On a pod opener's vertical slide, one plate joins everything that rides up and down: 360 mm at up to 200 mm/s, in clean air. Datum: middle of its four carriages; points are (right, up) from the front, mm.

Behind: carriages at (±80, ±55), M4 on a 26 square. In front: a web 20 thick at -32, tapped M6 at 0 and ±60, dowelled 5 mm at ±30; a nut housing, M5 at (62 and 88, ±10), pushing 290 N, and 580 N at peak, on a line at 135; a cable bracket, M4 at (-94 and -80, 0); a stop screw, M6 at (0, -50); a tie mount for tubes and leads, M3 at (28, 32).

Two blades pass through: one 12 thick at 0, from -20 to 65, with tubes on top; one 10 thick at -49, tilting between -75 and -40. A position flag sits on the left edge, 112 out, M3 at ±7. Rubber buffers meet the upper and lower edges at -80. Yearly need: 400.

The nut pushes 135 mm beside the middle: at peak 580 N x 0.135 m = 78 N m, which the carriages take as a pair of side forces, 712 N over their 110 mm spacing. That is little for them, but the plate must keep them square. It is 6061-T6, 12 mm thick, milled from both faces and anodised.

At 212 x 180 mm it covers the carriages and runs out to the flag on the left. The buffers strike its full 12 mm edge.

The slots are 16 and 14 mm wide, which leaves each blade 2 mm a side. The wider one reaches to 82, so the tubes pass above the blade.

Carriage screws are counterbored from the front, where they can be reached on the machine. The web's screws go in from behind, before the plate is mounted. The web's dowels sit in reamed holes, so it returns to its place. The flag's threads are tapped into the edge in a jig.

The model, in build123d:

```python
"""Lift plate. x runs right and z up from the middle of the carriages; y runs toward the back, and y = 0 lies 43 behind the plate's back face."""

from build123d import *

def grid(us, vs):
    return [(u, v) for u in us for v in vs]


def pair(half, middle=0):
    return (middle - half, middle + half)


def row(count, pitch, middle=0):
    return [middle + pitch * (k - (count - 1) / 2) for k in range(count)]


def around(centres, offsets):
    return [(u + du, v + dv) for u, v in centres for du, dv in offsets]


PITCH = {2: 0.4, 3: 0.5, 4: 0.7, 5: 0.8, 6: 1, 8: 1.25, 10: 1.5}
CLEAR = {2: 2.4, 3: 3.4, 4: 4.5, 5: 5.5, 6: 6.6, 8: 9}
COUNTERBORE = {2: 4.5, 3: 6.5, 4: 8, 5: 10, 6: 11, 8: 15}
SINK = {3: 3.5, 4: 4.5, 5: 5.5, 6: 6.5}
SHEET = 1.2  # covers
SLIP, LEAD_IN = 0.02, 0.5  # play of a locating fit; chamfer at the mouth of a seat
DOWEL_D = 5
LOAD_HEIGHT, FLOOR_GAP = 900, 37  # SEMI E15.1: the pins' feet over the room's floor; the frame's lower edge over that floor
LOAD_Z = LOAD_HEIGHT - FLOOR_GAP
DOCK_STROKE = 70
POD_FACE, DOOR_MID = 166, 166.5  # SEMI E62: the door's face before the wafers' axis, its middle over the pins' feet
BULKHEAD_T = 15
FACE_Y = -BULKHEAD_T
DOOR_Z = LOAD_Z + DOOR_MID
STAGE_Y = FACE_Y - POD_FACE - DOCK_STROKE
DECK_Z = SHEET - 21
HOOD_PILLAR = 65
BASE_Z = DECK_Z - SHEET - HOOD_PILLAR
BASE_T = 15
BASE_UNDER = BASE_Z - BASE_T
RAIL_15 = dict(w=15, h=15, waist=11, pitch=60, hole=4.5, head=7.5, sink=5.3, top=28, gap=4.3, wide=34, long=61.4, block=39.4, along=26, across=26, m=4, deep=5)
MINI_15 = dict(w=15, h=10, waist=12.6, pitch=40, hole=3.5, head=6, sink=4.5, top=16, gap=4, wide=32, long=42.1, block=26.7, along=20, across=25, m=3, deep=4)
LEAD_D = 2.8
FLAG_HOLES = pair(7)
SADDLE_T = 10
SADDLE_UNDER = BASE_Z + MINI_15["top"]
SADDLE_Z = SADDLE_UNDER + SADDLE_T
HANGER_Y = -44
LIFT_Z = 628
LIFT = Pos(0, 0, LIFT_Z)
LIFT_RAIL_X = 80
LIFT_CARRIAGES = grid(pair(LIFT_RAIL_X), pair(55))
LIFT_PLATE_SCREWS = around(LIFT_CARRIAGES, grid(pair(RAIL_15["across"] / 2), pair(RAIL_15["along"] / 2)))
LIFT_PLATE_X, LIFT_PLATE_H, LIFT_PLATE_T = (-112, 100), 180, 12
LIFT_BACK = FACE_Y - RAIL_15["top"]
LIFT_FRONT = LIFT_BACK - LIFT_PLATE_T
BUFFER_OUT = RAIL_15["top"] + LIFT_PLATE_T / 2
HOUSING_SCREWS = grid((62, 88), pair(10))
CHAIN_BRACKET_SCREWS = grid((-94, -80), [0])
BLADE_T = 12
WEB_T = 20
WEB_H = 160
WEB_RIGHT = -BLADE_T / 2 - MINI_15["top"]
WEB_LEFT = WEB_RIGHT - WEB_T
WEB_SCREWS, WEB_DOWELS = [grid([WEB_RIGHT - WEB_T / 2], zs) for zs in (row(3, 60), pair(30))]
RETRACT_Z = -40
RETRACT_SHOULDER_Y = -150
RETRACT_BLOCK_T = 8
RETRACT_BLOCK_X = 16
RETRACT_STOP = (0, RETRACT_Z - 10)
DOOR_SLOT_W, DOOR_SLOT_Z = 16, (-28, 82)  # passes the blade and the tubes on it
PIVOT_GAP = 2
MAPPER_BLADE_T = 10
MAPPER_X = WEB_LEFT - PIVOT_GAP - MAPPER_BLADE_T / 2
MAPPER_SLOT_W, MAPPER_SLOT_Z = 14, (-82, -30)
DOOR_FLOOR = 8
CUP_TUBE_X = 88
TIE_MOUNT_TAP = 6
LOOM_X = -140
SLACK_CLIP_Y = STAGE_Y + HANGER_Y
HANG = (Align.CENTER, Align.CENTER, Align.MAX)
TURNS = {"+X": (0, 90, 0), "-X": (0, -90, 0), "+Y": (-90, 0, 0), "-Y": (90, 0, 0), "+Z": (0, 0, 0), "-Z": (180, 0, 0)}
RIGHT = [1, 0, 0]
BACK = [0, 1, 0]
ABOVE = [0, 0, 1]


def at(way, level, point=(0, 0), turn=0):
    """A place on the face that looks that way and lies at that level; its z points out of the face."""
    xyz = list(point)
    xyz.insert("XYZ".index(way[1]), level)
    return Pos(*xyz) * Rot(*TURNS[way]) * Rot(0, 0, turn)


def on(way, level, points, turn=0):
    return [at(way, level, point, turn) for point in points]


def across_y(y):
    """The sketch plane (x, z) at y; it extrudes toward the front."""
    return Plane.XZ.offset(-y)


def outline(points):
    """A closed outline through (u, v) or (u, v, corner radius)."""
    with BuildSketch() as sketch:
        Polygon(*[p[:2] for p in points], align=None)
        for u, v, radius in (p for p in points if len(p) == 3):
            fillet(sketch.vertices().sort_by_distance((u, v, 0))[0], radius)
    return sketch.sketch


def span(us, vs, radius=0):
    corners = [(us[0], vs[0]), (us[1], vs[0]), (us[1], vs[1]), (us[0], vs[1])]
    return outline([(*p, radius) for p in corners] if radius else corners)


def drill(places, d, depth):
    with Locations(*places):
        Cylinder(d / 2, depth, align=HANG, mode=Mode.SUBTRACT)


def tap(places, m, depth):
    """Blind tapped holes; the core hole runs three pitches deeper."""
    drill(places, m, depth)
    drill(places, m - PITCH[m], depth + 3 * PITCH[m])


def tap_through(places, m, thickness):
    drill(places, m, thickness)


def lead_in(places, d):
    with Locations(*places):
        Cone(d / 2, d / 2 + LEAD_IN, LEAD_IN, align=HANG, mode=Mode.SUBTRACT)


def ream(places, d, depth):
    drill(places, d, depth)
    lead_in(places, d)


def counterbore(places, m, thickness, sink=None):
    drill(places, CLEAR[m], thickness)
    drill(places, COUNTERBORE[m], sink or SINK[m])


def seats(name, holder, d, way, level, points, leg):
    """Named places on a face of the holder, for a bundle of that diameter that runs along their y; their x points along leg. Several are numbered."""
    return {f"{name} {k}" if len(points) > 1 else name: (holder, d, Plane(place.position, leg, Plane(place).z_dir).location) for k, place in enumerate(on(way, level, points), 1)}


def held_on(table, holder, frame=Pos()):
    return [frame.inverse() * place for name, _, place in table.values() if holder in (None, name)]


def tie_mount_holes(holder, frame=Pos()):
    tap(held_on(TIE_MOUNTS, holder, frame), 3, TIE_MOUNT_TAP)


BASE_LOW, BASE_TOP = LOAD_Z + BASE_UNDER, LOAD_Z + BASE_Z
TIE_MOUNTS = {
    **seats("wall", "Bulkhead", 10, "-Y", FACE_Y, grid([LOOM_X], (705, 600)), RIGHT),
    **seats("base", "Base plate", 12, "-Z", BASE_LOW, grid([LOOM_X], (-205, -105)), RIGHT),
    **seats("nose", "Base plate", 4, "-Z", BASE_LOW, [(-158, -330)], RIGHT),
    **seats("dock tubes", "Base plate", 8, "-Z", BASE_LOW, [(150, SLACK_CLIP_Y)], RIGHT),
    **seats("dock sensors", "Base plate", 4.5, "+Z", BASE_TOP, [(LOOM_X, -115), (-152, -195)], RIGHT),
    **seats("sill", "Base plate", LEAD_D, "+Z", BASE_TOP, grid((-90, -10), [-27]), BACK),
    **seats("rear plunger", "Saddle", 2, "+Z", LOAD_Z + SADDLE_Z, grid(pair(62), [-211.5]), BACK),
    **seats("front plungers", "Saddle", 3, "+Z", LOAD_Z + SADDLE_Z, [(24, -278)], RIGHT),
    **seats("web top", "Lift web", 12.5, "+Z", LIFT_Z + WEB_H / 2, [(WEB_RIGHT - WEB_T / 2, -80)], BACK),
    **seats("mapper tubes", "Lift web", 6.5, "-X", WEB_LEFT, [(-172, 665)], BACK),
    **seats("mapper reeds", "Lift web", 4.5, "-X", WEB_LEFT, [(-180, 597)], ABOVE),
    **seats("pivot", "Lift web", 4.5, "-X", WEB_LEFT, [(-118, 622)], BACK),
    **seats("lift plate", "Lift plate", 8, "-Y", LIFT_FRONT, [(28, 660)], RIGHT),
    **seats("retract block", "Retract block", 6.5, "+X", RETRACT_BLOCK_X, [(RETRACT_SHOULDER_Y + RETRACT_BLOCK_T / 2, 570)], ABOVE),
    **seats("latch", "Door body", 8, "+Y", FACE_Y + DOOR_FLOOR, [(-105, 945)], ABOVE),
    **seats("cup tube", "Door body", 4, "+Y", FACE_Y + DOOR_FLOOR, [(CUP_TUBE_X, DOOR_Z)], RIGHT),
}

with BuildPart() as plate:
    with BuildSketch(across_y(LIFT_BACK)):
        add(span(LIFT_PLATE_X, pair(LIFT_PLATE_H / 2), 4))
        add(span(pair(DOOR_SLOT_W / 2), DOOR_SLOT_Z, 6), mode=Mode.SUBTRACT)
        add(span(pair(MAPPER_SLOT_W / 2, MAPPER_X), MAPPER_SLOT_Z, 6), mode=Mode.SUBTRACT)
    extrude(amount=LIFT_PLATE_T)
    counterbore(on("-Y", LIFT_FRONT, LIFT_PLATE_SCREWS), 4, LIFT_PLATE_T)
    counterbore(on("+Y", LIFT_BACK, WEB_SCREWS), 6, LIFT_PLATE_T)
    ream(on("-Y", LIFT_FRONT, WEB_DOWELS), DOWEL_D + SLIP, LIFT_PLATE_T)
    tap_through(on("-Y", LIFT_FRONT, HOUSING_SCREWS), 5, LIFT_PLATE_T)
    tap_through([at("-Y", LIFT_FRONT, RETRACT_STOP)], 6, LIFT_PLATE_T)
    tap_through(on("-Y", LIFT_FRONT, CHAIN_BRACKET_SCREWS), 4, LIFT_PLATE_T)
    tie_mount_holes("Lift plate", LIFT)
    tap(on("-X", LIFT_PLATE_X[0], grid([FACE_Y - BUFFER_OUT], FLAG_HOLES)), 3, 8)

result = plate.part
```
